The piston rod of a short air cylinder, in dusty halls: 1,000 a year.

Interfaces, measured from the shoulder that meets the piston:
- It sits on the floor of the piston's 15.88 mm recess, which reaches 1.6 mm ahead of it. Behind it, the piston has a 3/8-24 UNF thread 13.6 mm long. Nothing may stand out at its far side.
- The cylinder's front face is 59.8 mm ahead when retracted. The stroke is 38.1 mm.
- The rod runs in a 15.88 mm brass bearing, an O-ring that measures 15.1 mm inside when fitted, and a wiper. Both seals go on over the front end and must not be cut.
- The front end takes a 3/8-24 UNF stud, 16 mm deep. A fitter must hold the rod with a 1/2 in spanner, and the end should stand out 10 mm at most when retracted.
- Load: 1,338 N push, 1,142 N pull.

Spanner flats and a soft seal don't go together, so the front end has a neck of 14.8 mm, smaller than the fitted O-ring. The flats, 12.65 mm apart and 6.2 mm long, are milled on this neck. A turned 20° cone, 1.4 mm long, then leads the seals up to the full 15.83 mm. The rod is 67.9 mm long from its shoulder and stands out 8.1 mm retracted, so neck and cone stay 0.5 mm clear of the front face.

Stainless 303 turns well and needs no plating against rust. The shank is ground for the seals.

The push goes through the shoulder. The pull goes through the threaded tail, whose 8 mm relief is the weakest section: 1,142 N / 50 mm² = 23 MPa. The tail is 13.5 mm long and ends 0.1 mm inside the piston. The front thread is tapped 18.5 mm deep, so the stud doesn't bottom.

The model, in build123d:

```python
"""Rod. Female 3/8-24 UNF at the front; a male tail of the same thread takes the piston."""

import math
from build123d import *

DOWN = (Align.CENTER, Align.CENTER, Align.MAX)
EDGE = 0.4  # broken edges
LEAD_ANGLE = 20  # cones that a seal passes
LEAD_SLOPE = math.tan(math.radians(LEAD_ANGLE))
DRILL_POINT = 118
ROD_THREAD = 9.53
ROD_DRILL = 8.5
ROD_BORE = 15.88
BODY_L = 80
REAR_WALL = 5
BUMPER_T = 3
PISTON_T = 12.4
HUB_H = 1.4
PILOT_DEPTH = 1.6  # recess that centres the piston on the rod
PISTON_L = PISTON_T + 2 * HUB_H
PISTON_REST = REAR_WALL + BUMPER_T - HUB_H
ROD_D = ROD_BORE - 0.05
ROD_OUT = 8.1  # beyond the front face when retracted
NECK_D = 14.8  # under the fitted seal's bore of 15.1: seal and wiper pass the flats untouched and climb a turned cone
TAIL_L = 13.5
RELIEF_D, RELIEF_W = 8, 2
THREAD_CHAMFER = 0.8
FLATS_AF, FLATS_L = 12.65, 6.2  # for a 1/2 in spanner
ROD_TAPPED, ROD_DRILLED = 18.5, 21.5
ROD_LEAD = (ROD_D - NECK_D) / 2 / LEAD_SLOPE
ROD_SEAT_Z = PISTON_REST + PISTON_L - PILOT_DEPTH
ROD_L = BODY_L + ROD_OUT - ROD_SEAT_Z


def point_height(d):
    return d / 2 / math.tan(math.radians(DRILL_POINT / 2))


def circles(part, d, z):
    """The round edges of diameter d at height z."""
    return [e for e in part.edges().filter_by(GeomType.CIRCLE) if abs(e.radius - d / 2) < 1e-3 and abs(e.arc_center.Z - z) < 1e-3]


with BuildPart() as rod:
    with BuildSketch(Plane.XZ):
        Polygon((0, -TAIL_L), (ROD_THREAD / 2, -TAIL_L), (ROD_THREAD / 2, -RELIEF_W), (RELIEF_D / 2, -RELIEF_W), (RELIEF_D / 2, 0),
                (ROD_D / 2, 0), (ROD_D / 2, ROD_L - FLATS_L - ROD_LEAD), (NECK_D / 2, ROD_L - FLATS_L), (NECK_D / 2, ROD_L), (0, ROD_L), align=None)
    revolve(axis=Axis.Z)
    chamfer(circles(rod, ROD_THREAD, -TAIL_L), THREAD_CHAMFER)
    chamfer(circles(rod, ROD_D, 0) + circles(rod, NECK_D, ROD_L), EDGE)
    with Locations((0, 0, ROD_L)):
        Cylinder(ROD_THREAD / 2, ROD_TAPPED, align=DOWN, mode=Mode.SUBTRACT)
        Cylinder(ROD_DRILL / 2, ROD_DRILLED, align=DOWN, mode=Mode.SUBTRACT)
        with Locations((0, 0, -ROD_DRILLED)):
            Cone(0, ROD_DRILL / 2, point_height(ROD_DRILL), align=DOWN, mode=Mode.SUBTRACT)
        with PolarLocations(FLATS_AF / 2, 2):
            Box(ROD_D, ROD_D, FLATS_L, align=(Align.MIN, Align.CENTER, Align.MAX), mode=Mode.SUBTRACT)

result = rod.part
```
